Shutting the rear of a 70 mm air cylinder at up to 8 bar, this cover also carries the gripper's locating features for a robot adapter plate. From the joint face, the piston must be stopped 5.25 mm inside the bore, whose first 1 mm is a lead-in; the cylinder wall offers six M4 threads in pairs at 120 degrees, 41 mm out and 10.5 mm to either side of each radius, a 4 mm dowel at 40 mm radius, and two sealed air risers at 40 mm radius, one of which feeds the rear chamber while both must also be reachable from the adapter. The adapter brings three M8 bolts on an 83 mm circle and two 5 mm dowels 85 mm apart, and is centred by a 22 mm bush, 4.8 mm long, pressed in here; four 9 mm sensor sleeves, 39.5 mm out and 12 mm to either side of two radii midway between the thread pairs, must be held down with a way left open for their switches, and 600 are needed yearly.

The cover has to seal, stop the piston and locate the adapter. It is turned from 6061-T6 bar, milled, drilled and anodised.

At 8 bar the air pushes with 0.8 × 3,848 = 3,079 N, or 513 N per M4 screw. The screw heads sit in counterbores open to the rim, with 4.2 mm of metal under them, and stay below the rear face.

The spigot is 69.92 mm across and 5 mm long. Its O-ring groove starts 0.8 mm from the end, so the ring lies wholly in the plain bore. A central pad stands 0.25 mm higher, stops the piston and lets air spread behind it.

Two 2.5 mm cross drillings, 3.5 mm above the joint, meet the risers. Each leads to an M3 port in the rear face, and one also opens into the chamber. The bush's recess is 6 mm deep, so the bush sits below the face.

The model, in CadQuery:

```python
"""Rear cover. Z runs rearward from the gripper's finger faces: the joint face (the seam) is at z 41.5, the rear face at z 50."""

from math import asin, cos, degrees, radians, sin
import cadquery as cq


class Bore:
    def __init__(self, d, depth, mouth=0, drill=0, drill_depth=0, pitch=0):
        self.d, self.depth, self.mouth = d, depth, mouth
        self.drill, self.drill_depth, self.pitch = drill, drill_depth, pitch


DRILL_POINT = 0.3  # height of a 118 degree point, in diameters
SEAM_Z = 41.5
TOP_Z = 50
JAW_ANGLES = (210, 330, 90)
PORT_ANGLE, SENSOR_ANGLES = 270, (30, 150)
SECTOR_ANGLES = (PORT_ANGLE, *SENSOR_ANGLES)
ARM_R = 55
CYL_R = 47.5
CYL_FLAT = 44.5
EDGE = 0.2  # broken edges at the seam and the rear face
LEAD_IN = 0.3
BORE_D = 70
STROKE = 6
FLOOR_Z = 22
PISTON_T = 8
PAD_D, PAD_H = 30, 0.25  # stop pads, which let the air behind the piston
PISTON_Z0 = FLOOR_Z + PAD_H
PISTON_Z1 = PISTON_Z0 + PISTON_T
COVER_PAD_Z = PISTON_Z1 + STROKE
SPIGOT_Z, SPIGOT_PLAY = COVER_PAD_Z + PAD_H, 0.08
O_GLAND = 1.4
O_GROOVE_W = 2.3
SPIGOT_LIP = 0.8  # below the groove; the land above it backs the ring inside the plain bore, and both centre the cover
COVER_SEAL_Z = SPIGOT_Z + SPIGOT_LIP + O_GROOVE_W / 2
PORT_X = 14
AIR_D, RISER_R = 2.5, 40  # the two air risers in the cylinder wall
AIR_ANGLES = tuple(PORT_ANGLE + side * degrees(asin(PORT_X / RISER_R)) for side in (-1, 1))  # opening, closing
FEED_MOUTH = 4.5  # keeps the feeds open while the piston lies on a stop
CROSS_Z, REAR_PORT_R = 45, 35.5
REAR_FEED_R = 28  # where the opening air enters above the piston
CROSS_MOUTH = Bore(4, 6.6, 4.8, 3.3, 8.5, 0.7)
CROSS_WAYS = (Bore(AIR_D, CYL_R - REAR_FEED_R + 2), Bore(AIR_D, CYL_R - REAR_PORT_R + 2))
COVER_RISER, REAR_FEED = Bore(AIR_D, CROSS_Z - SEAM_Z), Bore(AIR_D, CROSS_Z - SPIGOT_Z, FEED_MOUTH)
REAR_PORT = Bore(3, 4.2, 3.7, AIR_D, TOP_Z - CROSS_Z, 0.5)  # M3 air ports, plugged
SCREW_U, SCREW_T, SCREW_SEAT_W, SCREW_SEAT_Z = 41, 10.5, 7.5, 45.7
COVER_SCREW_CLEAR = 4.5
MOUNT_R = 41.5
MOUNT_CLEAR = 8.5
LOCATOR_R, LOCATOR_ANGLES = 42.5, (0, 180)
LOCATOR = Bore(5, TOP_Z - SEAM_Z + 1, 5.4, 4.8, TOP_Z - SEAM_Z + 2)  # H7, for ISO 2338 dowels of the wrist adapter
RECESS_D = 22
RECESS_DEPTH = 6
DOWEL_D = 4
DOWEL_R = 40
DOWEL_ANGLE = 90
DOWEL_SOCKET = Bore(DOWEL_D + 0.1, 4.5, 4.7, 3.9, 5.2)
SLOT_U, SLOT_T, SLOT_W = 39.5, 12, 7.5


def polar(angle, u, t=0):
    """The point u out along a radius at that angle, and t to its left."""
    a = radians(angle)
    return u * cos(a) - t * sin(a), u * sin(a) + t * cos(a)


def pairs(angles, u, t):
    return [polar(a, u, side * t) for a in angles for side in (-1, 1)]


def radial(angle, r, z):
    """A plane on the rim that looks outward."""
    return cq.Plane(origin=(*polar(angle, r), z), xDir=(0, 0, 1), normal=(*polar(angle, 1), 0))


def above(point, z):
    """A level plane that looks up."""
    return cq.Plane(origin=(*point, z), xDir=(1, 0, 0), normal=(0, 0, 1))


def below(point, z):
    """A level plane that looks down."""
    return cq.Plane(origin=(*point, z), xDir=(1, 0, 0), normal=(0, 0, -1))


COVER_SCREWS = pairs(JAW_ANGLES, SCREW_U, SCREW_T)
MOUNT_HOLES = [polar(a, MOUNT_R) for a in SECTOR_ANGLES]
LOCATORS = [polar(a, LOCATOR_R) for a in LOCATOR_ANGLES]
RISERS = [polar(a, RISER_R) for a in AIR_ANGLES]
REAR_PORTS = [polar(a, REAR_PORT_R) for a in AIR_ANGLES]
DOWEL_AT = polar(DOWEL_ANGLE, DOWEL_R)
REAR_FEED_AT = polar(AIR_ANGLES[0], REAR_FEED_R)
SPIGOT_SECTION = [
    (PAD_D / 2 - PAD_H, COVER_PAD_Z), (PAD_D / 2, SPIGOT_Z), ((BORE_D - SPIGOT_PLAY) / 2 - EDGE, SPIGOT_Z),
    ((BORE_D - SPIGOT_PLAY) / 2, SPIGOT_Z + EDGE), ((BORE_D - SPIGOT_PLAY) / 2, SEAM_Z)]
RECESS_SECTION = [(RECESS_D / 2 + LEAD_IN, TOP_Z), (RECESS_D / 2, TOP_Z - LEAD_IN), (RECESS_D / 2, TOP_Z - RECESS_DEPTH)]


def drilled(bore, plane):
    """A drilled, reamed or tapped hole with its countersink and drill point, sunk into the plane."""
    drill, reach = bore.drill or bore.d, bore.drill_depth or bore.depth
    sink = EDGE + (bore.mouth - bore.d) / 2 if bore.mouth else 0
    corners = [(0, EDGE), (bore.d / 2 + sink, EDGE), (bore.d / 2, EDGE - sink), (bore.d / 2, -bore.depth),
               (drill / 2, -bore.depth), (drill / 2, -reach), (0, -reach - DRILL_POINT * drill)]
    hole = cq.Workplane("XZ").polyline(list(dict.fromkeys(corners))).close().revolve(360, (0, 0, 0), (0, 1, 0))
    return cq.Workplane(obj=hole.val().moved(cq.Location(plane)))


def turned(corners):
    """A turned shape from its half section, closed along the axis."""
    section = [(0, corners[0][1]), *corners, (0, corners[-1][1])]
    return cq.Workplane("XZ").polyline(section).close().revolve(360, (0, 0, 0), (0, 1, 0))


def open_seats(angle, u, t, width, z):
    """A pair of counterbores down to z that are open to the rim."""
    length = ARM_R - MOUNT_R
    return (
        cq.Workplane("XY", origin=(0, 0, z))
        .pushPoints([(u + length / 2, -t), (u + length / 2, t)])
        .slot2D(length + width, width)
        .extrude(TOP_Z - z)
        .rotate((0, 0, 0), (0, 0, 1), angle)
    )


# The round of the cylinder and its cover, with a flat over each jaw
flats = (
    cq.Workplane("XY", origin=(0, 0, SEAM_Z))
    .polyline([polar(a, 2 * CYL_FLAT) for a in SECTOR_ANGLES])
    .close()
    .extrude(TOP_Z - SEAM_Z)
)
cover = (
    cq.Workplane("XY", origin=(0, 0, SEAM_Z))
    .circle(CYL_R)
    .extrude(TOP_Z - SEAM_Z)
    .intersect(flats)
    .faces("|Z")
    .edges()
    .chamfer(EDGE)
)

# Spigot with its seal groove and stop pad
groove = (
    cq.Workplane("XZ")
    .moveTo(BORE_D / 2 - O_GLAND / 2, COVER_SEAL_Z)
    .rect(O_GLAND, O_GROOVE_W)
    .revolve(360, (0, 0, 0), (0, 1, 0))
)
cover = cover.union(turned(SPIGOT_SECTION)).cut(groove)

# Recess for the centring bush
cover = cover.cut(turned(RECESS_SECTION))

# Open seats of the cover screws, and the switch slots
for angle in JAW_ANGLES:
    cover = cover.cut(open_seats(angle, SCREW_U, SCREW_T, SCREW_SEAT_W, SCREW_SEAT_Z))
for angle in SENSOR_ANGLES:
    cover = cover.cut(open_seats(angle, SLOT_U, SLOT_T, SLOT_W, 0))
cover = cover.cut(cq.Workplane("XY").pushPoints(COVER_SCREWS).circle(COVER_SCREW_CLEAR / 2).extrude(TOP_Z))
cover = cover.cut(cq.Workplane("XY").pushPoints(MOUNT_HOLES).circle(MOUNT_CLEAR / 2).extrude(TOP_Z))
for places, bore in ((LOCATORS, LOCATOR), (REAR_PORTS, REAR_PORT)):
    for p in places:
        cover = cover.cut(drilled(bore, above(p, TOP_Z)))

# Air ways and the dowel's socket
for z, places, bore in ((SEAM_Z, RISERS, COVER_RISER), (SPIGOT_Z, [REAR_FEED_AT], REAR_FEED), (SEAM_Z, [DOWEL_AT], DOWEL_SOCKET)):
    for p in places:
        cover = cover.cut(drilled(bore, below(p, z)))
for angle, way in zip(AIR_ANGLES, CROSS_WAYS):
    rim = radial(angle, CYL_R, CROSS_Z)
    cover = cover.cut(drilled(CROSS_MOUTH, rim)).cut(drilled(way, rim))

result = cover
```
